Thrust holds a drone's folding arm up in flight. On the ground this part has to, until a thumb releases it.

Positions from the pivot's axis, x outward, z up:
- Pivot: a 4 mm pin across a slot 12.4 mm wide, whose floor lies at z = -7.
- Catch: the outer face of the arm's flange, an arc of 16.2 mm radius about the pivot. Its top edge is at z = 4.2. The flange reaches inward from there. Two stop screws in it bear on the block that holds the latch's pin, and set where the catch comes to rest.
- Spring: 6 mm across, pushing up at x = -16.5 with its top at z = 4, about 8 N.
- The arm's weight pulls outward on the catch with about 50 N, more in a jolt.
- 14 degrees of travel must free the arm, with a stop at both ends.
- The arm swings up from below and should lock by itself.
- Dust, rain, gloves. 480 a year.

A rocker does it in one piece: hook in front, thumb tail behind. Everything but the spring's seat is one flat profile, so it is milled from 7075 plate, 12 mm wide, and the seat is bored from below. Anodising protects the hook from wear.

The hook's inner face follows the catch's arc about the pivot with 0.03 mm of play. It therefore lifts off without drawing the arm in, and the pull passes close to the pivot instead of opening the latch. It overlaps the flange by 3.5 mm.

A ramp outside the hook lets the rising flange lift it and click home. The tail reaches 36 mm back, over twice the hook's radius, for an easy push. Under the pivot, a level face and one sloped by 14 degrees meet the slot's floor and end the travel both ways.

The model, in FreeCAD:

```python
"""Latch."""

import math
import FreeCAD as App
import Part
from FreeCAD import Vector

DIHEDRAL = 4
FLANGE_T = 12
CATCH_H = 28.5
CATCH_ARC = 10
PIVOT = (-6, 25)
PIVOT_D = 4
LATCH_W = 12
SLOT_Z = 18
LATCH_OPEN, TAIL_L, TAIL_Z, HOOK_DEPTH, HOOK_PLAY, LATCH_TOP = 14, 36, 1.2, 3.5, 0.03, 10.5  # the stop screws set the hook's play
SPRING_X = -22.5
SPRING_Z = 13
SPRING_L = 16
SPRING_SEAT = 6.5


def turned(point, angle, about=(0, 0)):
    """A point of a plane, turned anticlockwise and then shifted."""
    c, s = math.cos(math.radians(angle)), math.sin(math.radians(angle))
    return about[0] + point[0] * c - point[1] * s, about[1] + point[0] * s + point[1] * c


def outline(corners):
    """A face in the XZ plane from corners (x, z) or (x, z, radius)."""
    points = [Vector(c[0], 0, c[1]) for c in corners]
    arcs, ends = [], []
    for i, c in enumerate(corners):
        p = points[i]
        if len(c) > 2:
            r = c[2]
            back = (points[i - 1] - p).normalize()
            ahead = (points[(i + 1) % len(points)] - p).normalize()
            half = back.getAngle(ahead) / 2
            start, end = p + back * (r / math.tan(half)), p + ahead * (r / math.tan(half))
            middle = p + (back + ahead).normalize() * (r / math.sin(half) - r)
            arcs.append(Part.Arc(start, middle, end).toShape())
            ends.append((start, end))
        else:
            arcs.append(None)
            ends.append((p, p))
    edges = []
    for i, arc in enumerate(arcs):
        edges.append(Part.LineSegment(ends[i - 1][1], ends[i][0]).toShape())
        if arc:
            edges.append(arc)
    return Part.Face(Part.Wire(edges))


ARM_PIVOT = turned(PIVOT, -DIHEDRAL)


def catch_face(play, top):
    """The face on which the latch hooks, upward: an arc about the latch's pivot, so that the hook lifts off without drawing the arm in."""
    r, angle = FLANGE_T + play - ARM_PIVOT[0], math.radians(CATCH_ARC)
    x, z = FLANGE_T + play, ARM_PIVOT[1] + r * math.tan(angle / 2)
    return [(x, z, r), (x - (top - z) * math.tan(angle), top)]


def latch_profile():
    on_catch = lambda x, z, *radius: (*turned((x, z), DIHEDRAL, (-PIVOT[0], -PIVOT[1])), *radius)
    hook, crook = [on_catch(*corner) for corner in catch_face(HOOK_PLAY, CATCH_H + 2)]
    tip, heel = on_catch(FLANGE_T + HOOK_PLAY, CATCH_H - HOOK_DEPTH), SLOT_Z - PIVOT[1]
    return outline([(-TAIL_L, TAIL_Z), (-8, TAIL_Z, 2), *[turned((x, heel), -LATCH_OPEN) for x in (-5.5, -4)], (1, heel), (4, heel), (4, crook[1], 2), (*crook, 1.6), hook, tip, (tip[0] + 1, tip[1]),
                    (tip[0] + 8, LATCH_TOP - 4, 1), (tip[0] + 5, LATCH_TOP, 3), (-10, LATCH_TOP, 20), (-TAIL_L, TAIL_Z + 3.5, 1.5)])


latch = latch_profile().translated(Vector(0, -LATCH_W / 2, 0)).extrude(Vector(0, LATCH_W, 0))
latch = latch.cut(Part.makeCylinder(PIVOT_D / 2, LATCH_W, Vector(0, -LATCH_W / 2, 0), Vector(0, 1, 0)))
latch = latch.cut(Part.makeCylinder(SPRING_SEAT / 2, 5, Vector(SPRING_X - PIVOT[0], 0, SPRING_Z + SPRING_L - PIVOT[1]), Vector(0, 0, -1)))

result = latch
Part.show(result)
```
